A cylindrical battery slides into an underwater vehicle from the stern. This cross frame ties the side plates together and catches the battery's nose. Sizes in mm; x from the centre line, z from the ground, y aft from the frame's middle plane.

- Plates: inner faces at x ±80, with seats 2 deep and 12.5 wide, and M4 screws from outside at z 19 and 95.
- Battery: 84 across, 3.1 kg, axis at z 72, nose face at y 0. It may arrive hanging 4 low.
- On its nose are a foam ring, 76 x 62 and 3 thick, to be squeezed to 2, and fittings within 27 of the axis.
- Above the battery pass a 10 mm lead at x 0, z 150 and a 6 mm lead at x 15, z 134. Other leads pass at x 46, z 150 and x ±75, z 131.
- A foam float with a 13 wide groove drops over the frame's top at z 180.
- In a collision the battery pushes forward with about 60 N.
- Fresh and salt water; 40 a year.

HDPE does not corrode and routes quickly from sheet. At 12 mm thick the frame fits the plates' seats and has room for M4 threads, 13 mm deep, in its edges.

The battery seats in an 85 mm recess, 8 mm deep from the aft face. That puts the recess floor 2 mm ahead of the nose face, which is the squeezed thickness of the foam. A 4 mm chamfer at the mouth picks up a battery that hangs 4 mm low. The remaining lip is 4 mm thick with a 62 mm hole, so the nose fittings pass through. At its root the lip sees 60 N / (π x 85 x 4) = 0.06 MPa in shear. The foam presses on a mean diameter of 69 mm, 8 mm inside the root, and bends the lip there with 6 x 60 N x 8 / (π x 85 x 4²) = 0.7 MPa. HDPE yields at over 20 MPa, so the lip holds.

Above z 114 the frame narrows to a post 72 mm wide, which leaves the outer leads free and carries the float's groove. A 48 x 42 mm window in the post takes the two middle leads. Two upright slots flank the battery.

The part in build123d (millimetres):

```python
"""Stop frame. The battery's nose seats in its recess, on the cushion.

Drawn lying flat: x across the vehicle, y up from the ground, z forward from the aft face.
"""

from build123d import *

BASE = (Align.CENTER, Align.CENTER, Align.MIN)
SIDES = (1, -1)  # port, starboard
PITCH = {2: 0.4, 2.5: 0.45, 3: 0.5, 4: 0.7, 5: 0.8, 10: 1.5}
INNER_W = 160
INNER = INNER_W / 2
HOUSING_DEPTH = 2
FRAME_SCREW_Z = (19, 95)
CROSS = INNER + HOUSING_DEPTH  # half the length of a cross member
FRAME_T, EDGE_THREAD = 12, 13
SEAT_CHAMFER = 4
FRAME_Z, FRAME_POST, FRAME_TOP, FRAME_WINDOW = (11, 104), 36, 180, (62, 57, 22)
CELL_D = 84
CELL_Z = 72
CUSHION_GAP = 2
CUSHION_D = 76  # the cap's rim meets the seat's chamfer before the cushion can


def rounded(corners):
    """A face through (x, y) or (x, y, radius) corners."""
    with BuildSketch() as outline:
        Polygon(*[c[:2] for c in corners], align=None)
        for c in corners:
            if len(c) > 2 and c[2]:
                fillet(outline.vertices().sort_by_distance((c[0], c[1], 0))[0], c[2])
    face = outline.sketch.face()
    return face if face.normal_at().Z > 0 else -face


def both_sides(half):
    """A symmetric outline from its +x half."""
    return [*half, *[(-c[0], *c[1:]) for c in reversed(half) if c[0]]]


def turned(profile):
    """A solid of revolution about z from (r, z) corners."""
    with BuildPart() as part:
        with BuildSketch(Plane.XZ):
            Polygon(*profile, align=None)
        revolve(axis=Axis.Z)
    return part.part


def rod(at, along, d, length):
    """A round bar or bore from a point along a direction."""
    return Solid.make_cylinder(d / 2, length, Plane(origin=at, z_dir=along))


def tapped(at, along, d, depth):
    """A blind thread with its tap drill's run-on."""
    return rod(at, along, d, depth) + rod(at, along, d - PITCH[d], depth + 2 * PITCH[d])


def drilled(at, along, d, depth):
    """A blind hole with its drill's point."""
    return Plane(origin=at, z_dir=along) * turned([(0, 0), (d / 2, 0), (d / 2, depth), (0, depth + 0.3 * d)])


def edge_threads(heights, thick):
    """Where the side plates' screws enter a cross member: place, direction, size, depth."""
    return [((side * CROSS, y, thick / 2), (-side, 0, 0), 4, EDGE_THREAD) for side in SIDES for y in heights]


FRAME_THREADS = edge_threads(FRAME_SCREW_Z, FRAME_T)


def cross_member(outline, thick, threads=(), inserts=()):
    with BuildPart() as member:
        extrude(outline, thick, dir=(0, 0, 1))
        for hole in threads:
            add(tapped(*hole), mode=Mode.SUBTRACT)
        for hole in inserts:
            add(drilled(*hole), mode=Mode.SUBTRACT)
    return member.part


def frame_outline(bore):
    x, z, d = FRAME_WINDOW
    with BuildSketch() as outline:
        add(rounded(both_sides([(CROSS, FRAME_Z[0]), (CROSS, FRAME_Z[1]), (FRAME_POST, FRAME_Z[1] + 10, 12), (FRAME_POST, FRAME_TOP, 3)])))
        with Locations((0, CELL_Z)):
            Circle(bore / 2, mode=Mode.SUBTRACT)
        with Locations(*[(side * x, z) for side in SIDES]):
            SlotOverall(2.2 * d, d, rotation=90, mode=Mode.SUBTRACT)
        with Locations((0, (CELL_Z + CELL_D / 2 + FRAME_TOP) / 2)):
            RectangleRounded(2 * FRAME_POST - 24, FRAME_TOP - CELL_Z - CELL_D / 2 - 24, 8, mode=Mode.SUBTRACT)
    return outline.sketch


CELL_BORE, CELL_STOP_D, CELL_RECESS = CELL_D + 1, CUSHION_D - 14, FRAME_T / 2 + CUSHION_GAP


def battery_mouth(size):
    """The chamfer of a battery bore, on the aft face."""
    return Solid.make_cone(CELL_BORE / 2 + size, CELL_BORE / 2, size, Plane(origin=(0, CELL_Z, 0)))


with BuildPart() as frame:
    add(cross_member(frame_outline(CELL_STOP_D), FRAME_T, FRAME_THREADS))
    with Locations((0, CELL_Z)):
        Cylinder(CELL_BORE / 2, CELL_RECESS, align=BASE, mode=Mode.SUBTRACT)
    add(battery_mouth(SEAT_CHAMFER), mode=Mode.SUBTRACT)

result = frame.part
```
